A small two-wheeled robot needs a third foot at the back. It doesn't drive; it slides over smooth, dry tables behind the wheels and carries about 0.03 N.

Datum: the point where it meets the floor. From there it rises at 7° off upright, leaning back. The body's keel takes hold 10.8 mm up that line. At 14.5 mm the hollow of the body turns 36° forward and offers about 8 mm more depth. A slot in the nylon keel follows this line; it is open along its front, where the foot is pushed in and glued with epoxy. The foot must not twist in the keel or pull out of it.

While the body is held, a finger may push the foot's end with 1 N in any direction. One robot is planned, so make one.

Sliding under 0.03 N needs no wheel, so a bent wire does the job. The finger's push decides its gauge. With 10.8 mm free below the keel, 1 N on a 0.9 mm wire gives 10.8 / 0.0716 = 151 MPa, which hard stainless spring wire takes easily without staying bent.

The wire runs straight for 14.5 mm to the knee, then turns 36° to follow the hollow for another 7 mm. That knee keeps it from twisting, which glue on a straight round wire would have to do alone. It doesn't keep the wire from pulling out, since the slot is open in front; the epoxy does that. A finger that pushes the foot's end forward pries hardest. The wire is springy, so the pull doesn't spread over the whole glued length but peaks at the keel's lower edge. With about 1700 N/mm² for the nylon's give and 190,000 × 0.0322 = 6100 N mm² for the wire's stiffness, λ = (1700 / (4 × 6100))^¼ = 0.51 per mm, and 1 N gives 2 × 0.51 × (1 + 0.51 × 10.8) = 6.6 N per mm of wire. On a bond only as wide as the wire that is 6.6 / 0.9 = 7.3 MPa, too much to trust on nylon. So the epoxy must fill the slot over the wire, flush with the keel's front. Two side walls of 0.9 mm and the two faces of the slot's vee floor, 0.85 mm each, then share the pull: 6.6 / 3.5 = 1.9 MPa, which epoxy holds if wire and slot are roughened and free of grease. The bend has a 2 mm radius and is made by hand.

Both cut ends are chamfered 0.15 mm, so no sharp rim drags over the table.

The model, in CadQuery:

```python
"""Tail skid. The origin is the middle of its lower end; z runs up the straight leg, which leans back 7 degrees on the robot, and +y is forward."""

from math import cos, radians, sin, tan
import cadquery as cq

WIRE_D, WIRE_R, WIRE_CHAMFER = 0.9, 2.0, 0.15
TAIL_L = 14.5
TAIL_BEND, TAIL_ROOT = 36, 7.0

bend = radians(TAIL_BEND)
setback = WIRE_R * tan(bend / 2)  # from the corner to each end of the bend

path = (
    cq.Workplane("YZ")
    .moveTo(0, 0)
    .lineTo(0, TAIL_L - setback)
    .tangentArcPoint((setback * sin(bend), TAIL_L + setback * cos(bend)), relative=False)
    .lineTo(TAIL_ROOT * sin(bend), TAIL_L + TAIL_ROOT * cos(bend))
)

result = (
    cq.Workplane("XY")
    .circle(WIRE_D / 2)
    .sweep(path)
    .faces("%PLANE")
    .edges()
    .chamfer(WIRE_CHAMFER)
)
```
